- Pivot for the swinging arm that carries an oven's screen and keyboard. It joins two aluminium links and lets the upper one turn with steady friction.
- Datum: the lower link's top face. On it lie a 1 mm friction washer, then the upper link with a 25 mm bore. A well of 34 mm begins 19 mm up; a cap closes it 38 mm higher.
- A disc spring, 25.2 x 33.5 mm, lies on the well's floor. It is 1.2 mm high when free and must be held at 1.0 mm.
- The lower link has an M20 x 1.5 thread, 16 mm deep, over an 18.5 mm passage.
- A 3.6 mm screen cable runs along the axis and twists as the arm turns, by up to 208°.
- Load: 100 N on the keyboard, up to 0.9 m out, and about 11 kg of arm and console at 0.5 m: 144 N·m.
- 120 a year.

The friction must not depend on how hard someone tightens the pivot. So it is a shoulder bolt: it is screwed down tight on the lower link, and its 20 mm shoulder sets the spring's height. Washer 1, link 18 and spring 1 mm add up to 20.

The shoulder is 24.95 mm across in the 25 mm bore. A 13 mm hole runs through for the cable, with 1 mm chamfers at both ends so that it isn't cut as it twists.

At worst the shoulder takes the whole load and tips about the edge of its seat, 12.5 mm from the axis. That pulls the bolt with 144 / 0.0125 = 11.5 kN. The weakest ring, at the thread's undercut, is 17.8 mm outside and 13 inside, 116 mm², so it sees 99 MPa. Bending comes on top and has to be tested.

The 32 mm head leaves only 1 mm around it in the well, so two 4 mm holes in its top take a pin spanner.

All but those holes is lathe work; 303 machines freely and needs only passivating.

The model, in build123d:

```python
"""Arm pivot. The cable passes through it; a pin spanner tightens it."""

from build123d import *

ARM_PIVOT, ARM_THREAD, PIVOT_HEAD, PIVOT_BORE = (25, 20), (20, 1.5, 13), (32, 5), 13
UP = (0, 0, 1)
RIGHT = (1, 0, 0)
AFT = (0, 1, 0)
CUT = Mode.SUBTRACT


def both(size, about=0):
    return about - size, about + size


def grid(xs, ys, zs):
    """All points with these coordinates; each is one number or several."""
    xs, ys, zs = ([v] if isinstance(v, (int, float)) else v for v in (xs, ys, zs))
    return [(x, y, z) for x in xs for y in ys for z in zs]


def spots(xs, ys, zs, way=UP, x_dir=None):
    """Places on a grid, their z along way."""
    return [Location(Plane(p, x_dir or (AFT if way[0] else RIGHT), way)) for p in grid(xs, ys, zs)]


def rod(d, span, places=(Location(),), mode=Mode.ADD):
    """Cylinders along the z of each place."""
    with Locations(*[place * Pos(0, 0, sum(span) / 2) for place in places]):
        Cylinder(d / 2, abs(span[1] - span[0]), mode=mode)


def bore(d, span, places=(Location(),)):
    rod(d, span, places, CUT)


def turned(profile, place=Location(), mode=Mode.ADD):
    """A profile of (radius, z), revolved about the z of place."""
    with BuildSketch(Plane(place * Plane.XZ.location)) as sketch:
        Polygon(*profile, align=None)
    revolve(sketch.sketch, place.z_axis, mode=mode)


(d, long), (thread, pitch, deep), (head, thick), r = ARM_PIVOT, ARM_THREAD, PIVOT_HEAD, PIVOT_BORE / 2
neck, seat, top = thread / 2 - 1.1, d / 2 - 0.025, long + thick
with BuildPart() as part:
    turned([(r, 1 - deep), (r + 1, -deep), (thread / 2 - 1, -deep), (thread / 2, 1 - deep), (thread / 2, -2 * pitch), (neck, -2 * pitch), (neck, 0), (seat, 0), (seat, long),
            (head / 2, long), (head / 2, top), (r + 1, top), (r, top - 1)])
    bore(4, (top - 3.5, top), spots(both(12), 0, 0))

result = part.part
```
